- Front panel of a robot's service dock, round its water port and its charging port.
- Datum: centre line, z from the floor, panel front at y = -156, forward negative.
- Glued onto ledges 16 mm wide, one on each of two side shells. The opening between them is 202 mm.
- Free height: from a lower panel's edge at z = 497.5 to a cap's edge at z = 934.5.
- Two port sleeves come through from behind and taper forward. At the panel they measure 163 × 79 mm at z = 876 and 143.5 × 113.5 mm at z = 575, with corners of about 34 mm. 20 mm further forward they are down to 162 × 78 and 141 × 111 mm.
- The sleeves take the docking forces. The panel carries none, and may not touch them.
- Water can run down the front from the upper port.
- 1,000 a year.

The panel has to close the front neatly and keep running water out of the gaps round two sleeves. A flat sheet with two holes would let water run straight in. So each opening has a raised collar in two steps: the first stands 9 mm out, the second 20 mm. Water coming down the panel has to be led round it, and at the lower port the collar alone can't do that. Its top is level across for 74 mm and its draft falls 2.5 to 4° forward, so water would run over the front and into the gap above the charging contacts. A roof above this collar keeps it out: 30 mm out, 12 mm thick, hollow behind with 3 mm walls, with 1° of draft, and its top falling at 20° from the centre line to ends 95 mm to either side at z = 660. It stands so far out because water also drips from the upper collar's front edge, 20 mm out, and the draft lets it creep another 5 mm forward on its way to the ends.

That shape calls for moulding, here in ABS. The collars and the roof are hollow behind, so the wall stays at 3 mm throughout and doesn't sink. Their flanks are drafted toward the front.

The openings measure 164 × 80 and 146 × 116 mm, and their edges lie at the collars' fronts, up to 20 mm ahead of the panel. The sleeves are narrower there, which leaves a gap of about 1 mm round the upper one and 2.5 mm round the lower. The panel is 234 mm wide, which covers both glue ledges and ties the two side shells together without visible screws. Its height of 435 mm leaves a 1 mm seam at top and bottom.

The model, in build123d:

```python
"""Dock upper face."""

import math
from functools import cache
from build123d import *

SEAM = 1.0  # between two covers
PAD_Z = 575
DOCK_SEAM_Z = 498
FACE_HALF, FACE_LOW, FACE_TOP, FACE_R, FACE_Y, FACE_T = 117, 199, 934, 32, -156, 3
MARK_X, MARK_Z, MARK_SIZE = (50, 100), 251, (26, 60)
PROBE_Z, CONTACT_Z, SPOUT_Z = 876, PAD_Z, 360
PORTS = {PROBE_Z: (164, 80, 34), CONTACT_Z: (146, 116, 36), SPOUT_Z: (152, 80, 34)}  # width, height, corner radius at the collar
COLLAR_STEPS = [(15, 9), (8, 20)]  # how far each step of a port's collar stands round it, and out of the panel
ROOF_END, ROOF_SLOPE, ROOF_T, ROOF_OUT = (95, 660), 20, 12, 30  # over the contacts' collar: end of its top (x, z), degrees, thickness, and how far it stands out
SPOUT_TRAY, SPOUT_GUTTER = (24, 70), (20, 56)  # height from SPOUT_Z and half width
SIDES = (1, -1)
FRONT_VIEW = Plane.XZ


def both(points):
    """The points and their mirror images across x = 0."""
    return [(s * p[0], *p[1:]) for p in points for s in SIDES]


def symmetric(points):
    """A closed outline from its right half."""
    return [*points, *((-p[0], *p[1:]) for p in reversed(points))]


def shape(points):
    """A face through corners (u, v) or (u, v, radius)."""
    corners = [Vector(p[0], p[1]) for p in points]
    ends = []
    for k, (p, corner) in enumerate(zip(points, corners)):
        if len(p) < 3 or not p[2]:
            ends.append((corner,))
            continue
        a, b = (corners[k - 1] - corner).normalized(), (corners[(k + 1) % len(corners)] - corner).normalized()
        half = math.acos(a.dot(b)) / 2
        reach = p[2] / math.tan(half)
        ends.append((corner + a * reach, corner + (a + b).normalized() * (p[2] / math.sin(half) - p[2]), corner + b * reach))
    edges = []
    for here, after in zip(ends, ends[1:] + ends[:1]):
        if len(here) == 3:
            edges.append(Edge.make_three_point_arc(*here))
        if (after[0] - here[-1]).length > 1e-6:
            edges.append(Edge.make_line(here[-1], after[0]))
    face = Face(Wire(edges))
    return face if face.normal_at().Z > 0 else -face


def panel(u0, u1, v0, v1, radius=0):
    return shape([(u0, v0, radius), (u1, v0, radius), (u1, v1, radius), (u0, v1, radius)])


def oblong(width, height, radius=None, at=(0, 0)):
    """A rectangle with round corners, or with half-round ends if no radius is given."""
    if radius is not None:
        return panel(at[0] - width / 2, at[0] + width / 2, at[1] - height / 2, at[1] + height / 2, radius)
    along, across = (Vector(1, 0), Vector(0, 1)) if width > height else (Vector(0, 1), Vector(-1, 0))
    half, r = along * abs(width - height) / 2, min(width, height) / 2
    ends = [[Vector(at) + (half + way * r) * s for way in (-across, along, across)] for s in SIDES]
    return Face(Wire([
        Edge.make_three_point_arc(*ends[0]), Edge.make_line(ends[0][2], ends[1][0]), Edge.make_three_point_arc(*ends[1]),
        Edge.make_line(ends[1][2], ends[0][0]),
    ]))


def prism(face, plane, start, end):
    """The face, drawn on the plane, from start to end along the plane's normal."""
    return Solid.extrude(plane.offset(start) * face, plane.z_dir * (end - start))


def taper(plane, *levels):
    """A ruled solid through (offset, face) levels along the plane's normal."""
    return Solid.make_loft([(plane.offset(offset) * face).outer_wire() for offset, face in levels], ruled=True)


def face_outline(grow, top=1100):
    return shape(symmetric([(FACE_HALF + grow, FACE_LOW - grow, FACE_R + grow), (FACE_HALF + grow, top)]))


def port_outline(z, grow):
    width, height, radius = PORTS[z]
    return oblong(width + 2 * grow, height + 2 * grow, radius + grow, (0, z))


def roof_outline(grow):
    """It falls from the middle to both ends, and leads water past the contacts' collar."""
    (x, z), slope = ROOF_END, math.radians(ROOF_SLOPE)
    top = z + x * math.tan(slope) + grow / math.cos(slope)
    low = top - (ROOF_T + 2 * grow) / math.cos(slope)
    end, fall = x + grow, (x + grow) * math.tan(slope)
    return shape(symmetric([(0, low), (end, low - fall), (end, top - fall), (0, top)]))


@cache
def face_body(inset):
    """The face panel with the stepped collars of the ports, the roof over the contacts and the marker recesses."""
    collars = [
        taper(FRONT_VIEW, (-FACE_Y - 8, port_outline(z, grow + 0.6 - inset)), (out - FACE_Y - inset, port_outline(z, grow - 0.6 - inset)))
        for z in PORTS
        for grow, out in COLLAR_STEPS
    ]
    marks = [
        prism(oblong(*MARK_SIZE, 5, (x, MARK_Z)), FRONT_VIEW, -FACE_Y - 1, -FACE_Y + 1) for x, in both([(x,) for x in MARK_X])
    ] if not inset else []
    roof = taper(FRONT_VIEW, (-FACE_Y - 8, roof_outline(0.33 - inset)), (ROOF_OUT - FACE_Y - inset, roof_outline(-0.33 - inset)))  # 1 degree of draft
    body = prism(panel(-200, 200, 100, 1000), FRONT_VIEW, 100, -FACE_Y - inset).fuse(*collars, roof)
    return body.cut(*marks) if marks else body


def spout_outline(grow):
    (high, half), (low, narrow) = SPOUT_TRAY, SPOUT_GUTTER
    return shape(symmetric([
        (narrow + grow, SPOUT_Z - low - grow), (narrow + grow, SPOUT_Z - 3 - grow), (half + grow, SPOUT_Z - 3 - grow),
        (half + grow, SPOUT_Z + high + grow),
    ]))


z0 = DOCK_SEAM_Z + SEAM / 2
z1 = FACE_TOP - SEAM / 2

with BuildPart() as face:
    with BuildSketch(FRONT_VIEW.offset(-FACE_Y - FACE_T)):
        add(face_outline(0))
        add(panel(-200, 200, z0, z1), mode=Mode.INTERSECT)
        add([port_outline(PROBE_Z, 0), port_outline(CONTACT_Z, 0), spout_outline(0.6)], mode=Mode.SUBTRACT)
    extrude(amount=40)
    add(face_body(0), mode=Mode.INTERSECT)
    add(face_body(FACE_T), mode=Mode.SUBTRACT)

result = face.part
```
